- Fixes a servo's case to the next piece of a robot leg: body, shin or foot.
- Datum: output axis and the case's mid-height.
- Case: 20 mm wide, 40.5 mm high between its two shaft faces, from 10 mm on one side of the axis to 30 mm on the other.
- M2 threads, centred 20 mm from the axis: on the output face four on a 14 mm circle, in line with the case; on the rear face four at the corners of a 14 mm square.
- A 20 mm disc turns on each face. The rear one can be pushed in to 22.5 mm from mid-height.
- A fork swings past with its inner faces 25.5 mm from mid-height.
- Next piece: flat, 36 mm from the axis, M2.5 holes at ±4.95 across and ±4.95 or ±15 along the axis direction. Heads or nuts up to 3 mm high lie on this part's side.
- Stall torque 1.4 N m.
- 120 a year.

A U bracket reaches both threaded faces of the case and leaves the discs free. 120 a year would not pay for a press tool, so I laser cut it from 2 mm 5052 and bend it.

Stall torque twists the web. At the centre hole 13.5 mm of width is left, so even if one arm carried it all, the shear is 3 × 1400 / (13.5 × 4) = 78 MPa, below yield at about 110. Thicker arms would crowd the fork: a 1.6 mm screw head now clears it by 1.35 mm.

The arms are 40.8 mm apart, 0.3 mm more than the case, and their edges are broken so that the servo slides in. The second bend is made to a gauge to hold that gap. The web stands 4 mm off the case, room for the 3 mm heads and nuts.

The output arm has a round end. The rear arm is square, because its screws sit in the corners, and stops 10.5 mm from the axis so that the disc can be pushed in past it. The outer web holes lie about 2 mm from the bends and are drilled afterwards.

The part in CadQuery (millimetres):

```python
"""Holder. The servo's output face lies on the round arm."""

import math
import cadquery as cq

SERVO_H = 40.5
CASE_HOLES_AT = 20
SHEET, BRACKET_W = 2, 20
BEND_R = 2  # one thickness, the least that 5052 takes
FORK_PLAY = 0.3  # a servo slides in along one arm; the other stands this far off until its screws draw it in
EDGE_BREAK = 0.3  # tumbled edges, the servo's lead-in
HOLDER_REACH, HOLDER_SPAN, HOLDER_TIP = 36, SERVO_H + FORK_PLAY + 2 * SHEET, 10.5
HOLE_CIRCLE = 14
CENTRE_HOLE = 8
WEB_CENTRE_HOLE = 6.5
CLEAR_M2 = 2.4
CLEAR_M25 = 2.9
CLOSE_M25 = 2.7  # ISO 273 fine, where the screws locate a piece
BOLT_R = HOLE_CIRCLE / 2
GRID, OUTER = BOLT_R * math.sqrt(0.5), 15
WEB_INNER = [(u * GRID, v * GRID) for u in (-1, 1) for v in (-1, 1)]
WEB_OUTER = [(u * GRID, v * OUTER) for u in (-1, 1) for v in (-1, 1)]
FRONT_HOLES = [(CASE_HOLES_AT + u * BOLT_R, v * BOLT_R) for u, v in ((0, -1), (0, 1), (-1, 0), (1, 0))]
REAR_HOLES = [(CASE_HOLES_AT + u * BOLT_R, v * BOLT_R) for u, v in ((-1, -1), (1, 1), (-1, 1), (1, -1))]


def channel(span, web, tips):
    """A bent U across Y: the web's outer face at x = web, the arms out to x = tips, span wide outside."""
    outer, inner = span / 2, span / 2 - SHEET
    outer_r = BEND_R + SHEET
    return (
        cq.Workplane("XZ", origin=(0, BRACKET_W / 2, -FORK_PLAY / 2))
        .moveTo(tips, -outer)
        .lineTo(web - outer_r, -outer)
        .tangentArcPoint((outer_r, outer_r))
        .lineTo(web, outer - outer_r)
        .tangentArcPoint((-outer_r, outer_r))
        .lineTo(tips, outer)
        .lineTo(tips, inner)
        .lineTo(web - SHEET - BEND_R, inner)
        .tangentArcPoint((BEND_R, -BEND_R))
        .lineTo(web - SHEET, BEND_R - inner)
        .tangentArcPoint((-BEND_R, -BEND_R))
        .lineTo(tips, -inner)
        .close()
        .extrude(BRACKET_W)
    )


def is_rim(edge):
    """The cut edges of a U that lies across Y, on its inner and its outer face."""
    centre = edge.Center()
    at_side = abs(centre.y) > BRACKET_W / 2 - 0.01
    at_tip = abs(centre.x - HOLDER_TIP) < 0.01
    return (at_side or at_tip) and abs(edge.Length() - SHEET) > 0.01


round_end = (
    cq.Workplane("XY")
    .center(CASE_HOLES_AT - BRACKET_W / 2, 0)
    .rect(BRACKET_W, 2 * BRACKET_W)
    .extrude(HOLDER_SPAN)
    .cut(cq.Workplane("XY").center(CASE_HOLES_AT, 0).circle(BRACKET_W / 2).extrude(HOLDER_SPAN))
)
square_end = cq.Workplane("XY", origin=(0, 0, -HOLDER_SPAN)).box(
    2 * HOLDER_TIP, 2 * BRACKET_W, HOLDER_SPAN, centered=(True, True, False)
)

holder = (
    channel(HOLDER_SPAN, HOLDER_REACH, CASE_HOLES_AT - BRACKET_W / 2)
    .cut(round_end)
    .cut(square_end)
    .edges().filter(is_rim).chamfer(EDGE_BREAK)
)

holder = (
    holder.copyWorkplane(cq.Workplane("XY"))
    .pushPoints([(CASE_HOLES_AT, 0)]).circle(CENTRE_HOLE / 2).cutThruAll()
    .pushPoints(FRONT_HOLES).circle(CLEAR_M2 / 2).cutBlind(HOLDER_SPAN)
    .pushPoints(REAR_HOLES).circle(CLEAR_M2 / 2).cutBlind(-HOLDER_SPAN)
)

web = cq.Workplane("YZ", origin=(HOLDER_REACH, 0, 0))
holder = (
    holder.copyWorkplane(web)
    .pushPoints(WEB_INNER).circle(CLOSE_M25 / 2).cutBlind(-SHEET)
    .pushPoints(WEB_OUTER).circle(CLEAR_M25 / 2).cutBlind(-SHEET)
    .pushPoints([(0, 0)]).circle(WEB_CENTRE_HOLE / 2).cutBlind(-SHEET)
)

result = holder
```
